We need the piece that joins a robot's forearm tube to the wider elbow casting. Distances run from the casting's end face, along the common axis.

The casting is 116 mm across and has a socket of 105 mm, 10 mm deep. Twelve M3 screws come in radially 5 mm below its face, at 15° and every 30°. At 0°, 3.5 mm below the face, its wall has a slot for a 3 mm locating pin.

The tube starts 26 mm above the face. It is 86 mm outside and bored to 81 mm for the first 41 mm. Two 4 mm pins come through its wall 12 mm from its end, at 0° and 180°.

Worst case is an emergency stop: 215 Nm in bending, 110 Nm in twist. A 3.6 mm wire bundle passes inside. The outside is visible and painted. One goes into each of 2,000 robots a year.

The piece is round all over, so it is turned from thick 6061-T6 tube. That wastes less than solid bar and needs no mould.

Its spigot, 104.95 mm across, is 9.5 mm long. It ends 0.5 mm short of the socket's floor, so the 116 mm collar seats on the casting's face and sets the angle of the forearm. The spigot's wall of 7 mm gives the twelve M3 screws their threads, and a 3 mm hole holds the locating pin.

From the collar a rounded flare runs down to the tube's 86 mm. It is hollow, with a cone inside that narrows to 72 mm.

A lap of 80.8 mm reaches 40 mm into the tube and leaves 0.1 mm of glue all round. Twist loads the glue with 110,000 / (π × 81 × 40 × 40.5) = 0.27 MPa. The lap's 4.4 mm wall is the weakest section: 215,000 / 19,100 mm³ = 11 MPa, or 12 across the pin holes. Its pin holes are 4.1 mm, so that the pins go in with glue.

CAD program (CadQuery, mm):

```python
"""Forearm tube end."""

import cadquery as cq

LEAD_IN = 0.5
SLIP_FIT = 0.05
KEY_PIN = 3
KEY_DEPTH = 6


class Joint:
    """A joint module: z along its axis from the housing's front face, the side port along +x."""

    def __init__(self, d, ring_w, spigot, spigot_wall, seam_screw):
        self.d = d
        self.ring_w = ring_w
        self.spigot = spigot
        self.spigot_wall = spigot_wall
        self.seam_screw = seam_screw  # diameter, length, count


ELBOW = Joint(d=116, ring_w=10, spigot=105, spigot_wall=7, seam_screw=(3, 10, 12))
FORE_TUBE = 86
FORE_WALL = 3
TUBE_LAP = 40
TUBE_GLUE = 0.2
TUBE_SKIM = 0.5
END_WALL = 4
TUBE_PIN_Z = 12
TUBE_PIN_HOLE = 4.1
FORE_FLARE = 26


def radial(r, z, angles):
    """Places on a cylinder, their z pointing outward."""
    return [cq.Location((0, 0, 0), (0, 0, 1), a) * cq.Location((r, 0, z), (0, 1, 0), 90) for a in angles]


def drill(body, places, d, depth):
    tool = cq.Workplane("XY").circle(d / 2).extrude(-depth).val()
    for place in places:
        body = body.cut(cq.Workplane(obj=tool.moved(place)))
    return body


def seam_places(j, r):
    count = j.seam_screw[2]
    return radial(r, -j.ring_w / 2, [360 * (k + 0.5) / count for k in range(count)])


def key_place(j):
    return radial(j.spigot / 2, -KEY_DEPTH / 2 - 0.5, [0])[0]


def cut_spigot_holes(body, j):
    body = drill(body, seam_places(j, j.spigot / 2), j.seam_screw[0], j.spigot_wall + 1)
    return drill(body, [key_place(j)], KEY_PIN, j.spigot_wall + 1)


def tube_end_profile(j, tube, wall, flare):
    """Spigot, collar on the port's face, a hollow flare down to the tube, and the lap that is bonded into it."""
    spigot, cup, lap = (j.spigot - SLIP_FIT) / 2, j.spigot / 2 - j.spigot_wall, (tube - TUBE_GLUE) / 2 - wall + TUBE_SKIM
    foot, bore, drop = 0.5 - j.ring_w, tube / 2 - wall - END_WALL, (j.d - tube) / 2
    radius = round(0.6 * (drop ** 2 + (flare - 3) ** 2) / drop)
    end = flare + TUBE_LAP
    return (
        cq.Workplane("XZ")
        .moveTo(cup, foot + LEAD_IN)
        .lineTo(cup + LEAD_IN, foot)
        .lineTo(spigot - LEAD_IN, foot)
        .lineTo(spigot, foot + LEAD_IN)
        .lineTo(spigot, 0)
        .lineTo(j.d / 2, 0)
        .lineTo(j.d / 2, 3)
        .radiusArc((tube / 2, flare), radius)
        .lineTo(lap, flare)
        .lineTo(lap, end - 1)
        .lineTo(lap - 1, end)
        .lineTo(bore + LEAD_IN, end)
        .lineTo(bore, end - LEAD_IN)
        .lineTo(bore, flare - 6)
        .lineTo(cup, 0)
        .close()
    )


def tube_pin_places(tube, *heights):
    """Two solid pins, pressed in wet with the epoxy, clock each end to its tube, seal their holes, and hold if the glue fails."""
    return [place for z in heights for place in radial(tube / 2, z, [0, 180])]


def tube_end(j, tube, wall, flare):
    piece = tube_end_profile(j, tube, wall, flare).revolve(360, (0, 0, 0), (0, 1, 0))
    piece = cut_spigot_holes(piece, j)
    return drill(piece, tube_pin_places(tube, flare + TUBE_PIN_Z), TUBE_PIN_HOLE, wall + END_WALL + 1)


FOREARM_END = (ELBOW, FORE_TUBE, FORE_WALL, FORE_FLARE)

result = tube_end(*FOREARM_END)
```
